First section of the middle finger of a child's cord-driven hand, 40 a year.

Datum: knuckle pin's axis, at the finger's middle; x to the thumb, y to the back, z to the tip.
- Knuckle: fixed 4 mm pin. Palm teeth of 6 mm radius have faces at x -8.2 and 7; between them the palm is hollowed to 4.9 mm radius. The palm's front slopes down 20 degrees from the pin, its back is level.
- Middle joint: x 1.7, z 46.5. The tip section holds a 3 mm pin in cheeks 8.6 apart, rounded to 3.5; its front slopes up 40 degrees, its back is level.
- Both joints bend 80 degrees forward from straight and stop there.
- Closing cord, 0.5 mm: leaves the palm at y -7, z -2.6, and enters the tip 4.1 from the joint's pin.
- Opening elastic, 1.5 mm, along the back: surfaces at y 8 and 7.5.
- Neighbouring fingers start at x ±11.5.

The cord pulls up to 19 N. Sweat, washing, light weight wanted.

The stops come from the faces. With the palm at 20 degrees and the tip at 40, my front faces slope 60 and 40, so each notch closes at 80. The backs are cut level and butt when the finger is straight.

PA12 runs dry on steel pins, and powder printing forms the crossing cord ways. The piece is built on its side, and both bores are reamed: 4.2 for the knuckle, 3.2 for the joint.

The knuckle barrel has a 4.5 mm radius and fills the teeth less 0.3 mm on each side, 14.6 long. At the other end an 8 mm tongue runs between the cheeks with the same play.

The cord passes a 1.6 mm way and leaves over round lips, 2.7 mm in radius at the knuckle and 1.7 at the joint, so it is never bent over an edge. The elastic has a 2.2 mm tunnel, with a ramp at each end.

To save weight the section is hollow behind 2 mm walls, with tubes round both ways. A 4 mm hole in the sloping face lets the powder out.

CAD program (build123d, mm):

```python
"""Middle base."""

import functools
import math
from itertools import accumulate
from build123d import *

PLAY = 0.3  # each side of a sliding or swinging piece
BARREL_GAP = 0.4  # round a hinge barrel
LEAD_IN = 0.4
FAR = 150  # reach of a cut that runs out of the piece
RUNNING_BORE = 3.2
CORD_D, CORD_HOLE, LIP_WIDE, LIP_PAST = 0.5, 1.6, 1.4, 30
ELASTIC_HOLE = 2.2
KNUCKLE_FREE = 4.2
KNUCKLE_R, TOOTH_R, KNUCKLE_BACK = 4.5, 6, 8
JOINT_R, JOINT_BACK, TONGUE = 3.5, 7.5, 8
BASE_BEVEL = 60
JOINT_BEVEL = 40  # each face of the notch at a middle joint
TEETH, CHEEKS = [(-31, 5.6), (-11, 5.6), (11, 8)], (-43, 27.5)  # place and width; the palm's end cheeks keep the outer fingers on their pins
CORD_ARM, KNUCKLE_LIP, JOINT_ARM, JOINT_LIP, JOINT_GROOVE = 7.5, 3, 4.1, 2, 2.5
RAMP_LONG = 8.5
ELASTIC_DEEP = 2.4
ESCAPE_D, HOLLOW_WALL, HOLLOW_FOOT, CORD_TUBE, ELASTIC_TUBE = 4, 2, 12, 3.4, 4.4
CREASE_AT, CREASE_DEEP, CREASE_SPREAD = 0.45, 0.8, 2.5  # the soft fold across each tip, at that share of its length
FINGERS = {  # place along the knuckle pin, length of the base section, height of the escape hole, depth of the tip's dome
    "index": (22, 47, 19, 7), "middle": (0, 46.5, 17.5, 7), "ring": (-21, 39.5, 14, 7), "little": (-39.5, 22, None, 6)}
FINGER_ROWS = {  # z, left, right, front, back, fullness
    "index": [(-7, -10.5, 10.5, -11, 8, 3.4), (6, -10, 11, -13.5, 8, 3.2), (24, -8, 12.5, -14.5, 8, 2.7), (38, -6.5, 13, -10, 8, 2.6), (48, -6, 13, -7.5, 7.5, 2.6),
              (56, -5, 12.5, -8.5, 6.5, 2.3), (64, -4.5, 12, -10.5, 4, 2.2), (71, -2, 12, -14, -0.5, 2.2)],
    "middle": [(-7, -10.5, 10.5, -11, 8, 3.4), (6, -10.5, 10.5, -13, 8, 3.2), (22, -9.5, 11, -13.5, 8, 2.8), (36, -8.5, 11, -10, 8, 2.6), (47, -8, 11.5, -7.5, 7.5, 2.6),
               (56, -8, 10.5, -8, 7, 2.4), (65, -7.5, 10, -9.5, 5, 2.2), (73, -6.5, 9, -12.5, 1.5, 2.2), (80.5, -5.5, 8.5, -17, -3, 2.2)],
    "ring": [(-7, -9.5, 9.5, -10.5, 8, 3.4), (5, -9.5, 9.5, -12, 8, 3.2), (19, -9, 9.5, -12, 8, 3), (30, -8.5, 9, -9.5, 8, 2.6), (40, -9.5, 7.5, -7, 7.5, 2.6),
             (48, -11, 5.5, -7.5, 7, 2.4), (56, -12, 3.5, -9, 5, 2.2), (63, -13, 1.5, -12, 2, 2.2), (70, -12.5, 1.5, -16, -2.5, 2.2)],
    "little": [(-7, -8, 8, -8, 8, 3.4), (2, -8, 8, -8, 8, 3.2), (12, -8.5, 7.5, -8, 8, 3), (22, -9.5, 6, -7, 7.5, 2.6), (30, -10, 4.5, -7.5, 7, 2.4),
               (38, -9.5, 3, -8.5, 4.5, 2.2), (45.5, -9, 2, -12, -0.5, 2.2)],
}


def polar(radius, angle):
    return radius * math.cos(math.radians(angle)), radius * math.sin(math.radians(angle))


def at(frame, *point):
    return (frame * Pos(*point)).position


def faired(rows, count):
    """Rows at even steps, on curves that pass through the given ones and never overshoot them."""
    steps = [math.hypot(b[0] - a[0], max(abs(v - u) for u, v in zip(a[1:5], b[1:5]))) for a, b in zip(rows, rows[1:])]
    rates = [[(v - u) / h for u, v in zip(a, b)] for a, b, h in zip(rows, rows[1:], steps)]
    slopes = [rates[0], *([2 * p * q / (p + q) if p * q > 0 else 0 for p, q in zip(a, b)] for a, b in zip(rates, rates[1:])), rates[-1]]
    starts, out = [0, *accumulate(steps)], []
    for i in range(count):
        s = i * starts[-1] / (count - 1)
        k = max(j for j in range(len(steps)) if starts[j] <= s)
        t, h = (s - starts[k]) / steps[k], steps[k]
        out.append([(1 + 2 * t) * (1 - t) ** 2 * a + t * (1 - t) ** 2 * h * p + t * t * (3 - 2 * t) * b + t * t * (t - 1) * h * q
                    for a, b, p, q in zip(rows[k], rows[k + 1], slopes[k], slopes[k + 1])])
    return out


def row_at(rows, z):
    fine = faired(rows, 200)
    a, b = next((a, b) for a, b in zip(fine, fine[1:]) if b[0] >= z)
    return [u + (v - u) * (z - a[0]) / (b[0] - a[0]) for u, v in zip(a, b)]


def inset(row, wall):
    z, left, right, front, back, *rest = row
    return z, left + wall, right - wall, front + wall, back - wall, *rest


def domed(rows, depth):
    """The rows, closed by a dome that carries on the lean of the last two."""
    (z0, *before), (z, left, right, front, back, fullness) = rows[-2:]
    x, y = (left + right) / 2, (front + back) / 2
    lean = (y - (before[2] + before[3]) / 2) / (z - z0)
    cap = []
    for angle in (20, 38, 55, 70, 84):
        size, rise = polar(1, angle)
        shift = y + lean * depth * rise / 2
        cap.append((z + depth * rise, x + (left - x) * size, x + (right - x) * size, shift + (front - y) * size, shift + (back - y) * size, fullness))
    return [*rows, *cap]


def ring(row, count=20, swells=()):
    """Points round one row; swells raise its front."""
    z, left, right, front, back, fullness, turn = (*row, 0)[:7]
    middle, points = Vector((left + right) / 2, (front + back) / 2, z), []
    for k in range(count):
        c, s = polar(1, 140 + 360 * k / count)
        full = (abs(c) ** fullness + abs(s) ** fullness) ** (-1 / fullness)
        p = middle + Vector((right - left) / 2 * full * c, (back - front) / 2 * full * s).rotate(Axis.Z, turn)
        facing = min(max(0.15 - 1.6 * s, 0), 1)
        rise = sum(high * math.exp(-((p.X - x) / across) ** 2 - ((z - level - slant * (p.X - x)) / along) ** 2) for x, level, high, across, along, slant in swells)
        points.append(p - Vector(0, rise * facing ** 2 * (3 - 2 * facing)))
    return points


def lofted(rings, ruled=False):
    """A solid through rings of points; each ring is four splines that meet smoothly."""
    wires = []
    for ring_points in rings:
        quarter, points = len(ring_points) // 4, ring_points + ring_points[:3]
        ways = [(8 * (points[k + 1] - ring_points[k - 1]) - (points[k + 2] - ring_points[k - 2])) / 12 for k in range(0, len(ring_points) + 1, quarter)]
        wires.append(Wire([Edge.make_spline(points[k * quarter:(k + 1) * quarter + 1], ways[k:k + 2], parameters=list(range(quarter + 1)), scale=False) for k in range(4)]))
    return Solid.make_loft(wires, ruled)


@functools.cache
def finger_skin(name):
    _, length, _, dome = FINGERS[name]
    z = length + CREASE_AT * (FINGER_ROWS[name][-1][0] + dome - length)
    crease = (centre_x(name, z), z, -CREASE_DEEP, FAR, CREASE_SPREAD, 0)
    return lofted([ring(r, swells=[crease]) for r in faired(domed(FINGER_ROWS[name], dome), 42)])


def rod(a, b, d):
    a, b = Vector(a), Vector(b)
    return Solid.make_cylinder(d / 2, (b - a).length, Plane(a, z_dir=b - a))


def lead_in(mouth, inward, d, over=0.1):
    """The chamfer at a bore's mouth; it begins so far over the face."""
    inward = Vector(inward).normalized()
    return Solid.make_cone(d / 2 + LEAD_IN + over, d / 2 - 0.1, LEAD_IN + 0.1 + over, Plane(Vector(mouth) - inward * over, z_dir=inward))


def cut(*tools):
    add(list(tools), mode=Mode.SUBTRACT)


def sector(start, end, barrel=0, reach=FAR, plane=Plane.YZ):
    """What lies between two angles about a hinge, outside its barrel."""
    with BuildSketch(plane) as sketch:
        Polygon((0, 0), *(polar(reach, start + (end - start) * k / 6) for k in range(7)), align=None)
        if barrel:
            Circle(barrel, mode=Mode.SUBTRACT)
    return sketch.sketch


def ramp(back, toward):
    """The open groove in which an elastic dives from a joint into its tunnel."""
    floor = back - ELASTIC_DEEP - ELASTIC_HOLE / 2 - 0.1
    with BuildSketch(Plane.YZ) as sketch:
        corners = [(back + 3, -toward), (back, -toward), (back - 0.3, toward), (floor, toward * (RAMP_LONG - 1.5)), (floor, toward * RAMP_LONG), (back + 3, toward * RAMP_LONG)]
        Polygon(*corners[::-toward], align=None)
    return extrude(sketch.sketch, ELASTIC_HOLE / 2 + 0.1, both=True, mode=Mode.PRIVATE)


def on_lip(arm, bevel, radius, angle=0):
    """The cord's y and z on a lip: at angle 0 it runs along the digit, and at -bevel it leaves the notch's face squarely."""
    (y, z), (dy, dz) = polar(arm + radius, 180 - bevel), polar(radius, angle)
    return y + dy, z + dz


def lip(arm, bevel, radius, barrel, toward=1, cord=CORD_D):
    """The mouth of a cord's way: a slot with a round lip, which runs out in a groove on the barrel."""
    line, top = on_lip(arm, bevel, radius)[0], on_lip(arm, bevel, radius, LIP_PAST)[1]
    arc = [on_lip(arm + cord * 0.6, bevel, radius - cord * 0.6, angle) for angle in (-bevel - 20, 0, LIP_PAST)]
    corners = [arc[-1], (arc[-1][0], top + 0.3), (line + CORD_HOLE * 0.6, top + 0.3), (line + CORD_HOLE * 0.6, -barrel), (-arm - radius, -barrel), arc[0]]
    with BuildSketch(Plane.YZ) as sketch:
        with BuildLine():
            ThreePointArc(*((y, z * toward) for y, z in arc))
            Polyline(*((y, z * toward) for y, z in corners))
        make_face()
        Circle(barrel, mode=Mode.SUBTRACT)
    return extrude(sketch.sketch, LIP_WIDE / 2, both=True, mode=Mode.PRIVATE)


def behind_lip(arm, bevel, radius, toward=1):
    """Where the round way begins."""
    return Vector(0, on_lip(arm, bevel, radius)[0], toward * on_lip(arm, bevel, radius, LIP_PAST)[1])


def tongue_end(joint, bevel, back, arm, stock, cord=CORD_D):
    """The upper end of a base section: a tongue that runs on the pin."""
    extrude(joint * sector(0, 180 + bevel, JOINT_R), 40, both=True, mode=Mode.SUBTRACT)
    face, bore = TONGUE / 2, RUNNING_BORE - stock
    cut(*(joint * rod((side * face, 0, 0), (side * 20, 0, 0), 2 * (JOINT_R + BARREL_GAP)) for side in (-1, 1)))
    with BuildSketch() as edge:  # a lead-in round the tongue's free end; its root stays whole
        Polygon((face + 0.1, JOINT_R - LEAD_IN - 0.1), (face + 0.1, JOINT_R + 0.1), (face - LEAD_IN - 0.1, JOINT_R + 0.1), align=None)
        mirror(about=Plane.YZ)
    cut(joint * Rot(20, 0, 0) * revolve(edge.sketch, Axis.X, 140, mode=Mode.PRIVATE))
    cut(joint * rod((-20, 0, 0), (20, 0, 0), bore), joint * lip(arm, bevel, JOINT_LIP, JOINT_GROOVE, -1, cord))
    cut(joint * ramp(back, -1), *(joint * lead_in((side * TONGUE / 2, 0, 0), (-side, 0, 0), RUNNING_BORE) for side in (-1, 1)))


def centre_x(name, z):
    row = row_at(FINGER_ROWS[name], z)
    return (row[1] + row[2]) / 2


def joint_of(name):
    """The middle joint, in the base section's frame."""
    length = FINGERS[name][1]
    return Pos(centre_x(name, length), 0, length)


def base_cord(name):
    return behind_lip(CORD_ARM, BASE_BEVEL, KNUCKLE_LIP), at(joint_of(name), behind_lip(JOINT_ARM, JOINT_BEVEL, JOINT_LIP, -1))


def base_tunnel(name):
    return Vector(0, KNUCKLE_BACK - ELASTIC_DEEP, RAMP_LONG), at(joint_of(name), 0, JOINT_BACK - ELASTIC_DEEP, -RAMP_LONG)


def channel(a, b, d, over=1):
    """A straight way that runs a little past both ends."""
    step = (b - a).normalized() * over
    return rod(a - step, b + step, d)


stock = 0
name = "middle"
stock = stock

station, length, escape, _ = FINGERS[name]
with BuildPart() as base:
    add(finger_skin(name))
    extrude(sector(180 - BASE_BEVEL, 360, KNUCKLE_R), 40, both=True, mode=Mode.SUBTRACT)
    tongue_end(joint_of(name), JOINT_BEVEL, JOINT_BACK, JOINT_ARM, stock)
    for x, wide in ((tooth - station, wide) for tooth, wide in TEETH if abs(tooth - station) < 12):
        side, half = math.copysign(1, x), wide / 2 + PLAY
        cut(rod((x - half, 0, 0), (x + half, 0, 0), 2 * (TOOTH_R + BARREL_GAP)), lead_in((x - side * half, 0, 0), (-side, 0, 0), KNUCKLE_FREE))
    for x in (cheek - station for cheek in CHEEKS if abs(cheek - station) < 12):
        side = math.copysign(1, x)
        cut(rod((x - side * PLAY, 0, 0), (side * 20, 0, 0), 2 * (KNUCKLE_R + BARREL_GAP)), lead_in((x - side * PLAY, 0, 0), (-side, 0, 0), KNUCKLE_FREE))
    cut(rod((-20, 0, 0), (20, 0, 0), KNUCKLE_FREE - stock))
    cut(lip(CORD_ARM, BASE_BEVEL, KNUCKLE_LIP, KNUCKLE_R - PLAY), ramp(KNUCKLE_BACK, 1))
    cut(rod(*base_cord(name), CORD_HOLE), channel(*base_tunnel(name), ELASTIC_HOLE, 0.5))
    if escape:  # the longer sections are hollow, and tubes lead cord and elastic through; the powder leaves by the round hole
        room = lofted([ring(inset(row_at(FINGER_ROWS[name], 5 + (length - 9) * k / 7), HOLLOW_WALL)) for k in range(8)])
        x, rise, foot = centre_x(name, escape), math.tan(math.radians(BASE_BEVEL)), HOLLOW_WALL / math.cos(math.radians(BASE_BEVEL))
        with BuildSketch(Plane.YZ) as hollow:
            Polygon((KNUCKLE_BACK, HOLLOW_FOOT), (KNUCKLE_BACK, length - RAMP_LONG - 4), (2, length - 7), (-2, length - 7), (-11, length - 13), (-11, foot + 11 * rise), ((foot - HOLLOW_FOOT) / rise, HOLLOW_FOOT), align=None)
            fillet(hollow.vertices(), 1)
        cut((room & extrude(hollow.sketch, 20, both=True, mode=Mode.PRIVATE)) - rod(*base_cord(name), CORD_TUBE) - rod(*base_tunnel(name), ELASTIC_TUBE))
        mouth = Pos(x - 1, -escape / rise, escape) * Rot(-BASE_BEVEL, 0, 0)
        cut(mouth * rod((0, 0, -1), (0, 0, HOLLOW_WALL + 1), ESCAPE_D))

result = base.part
```
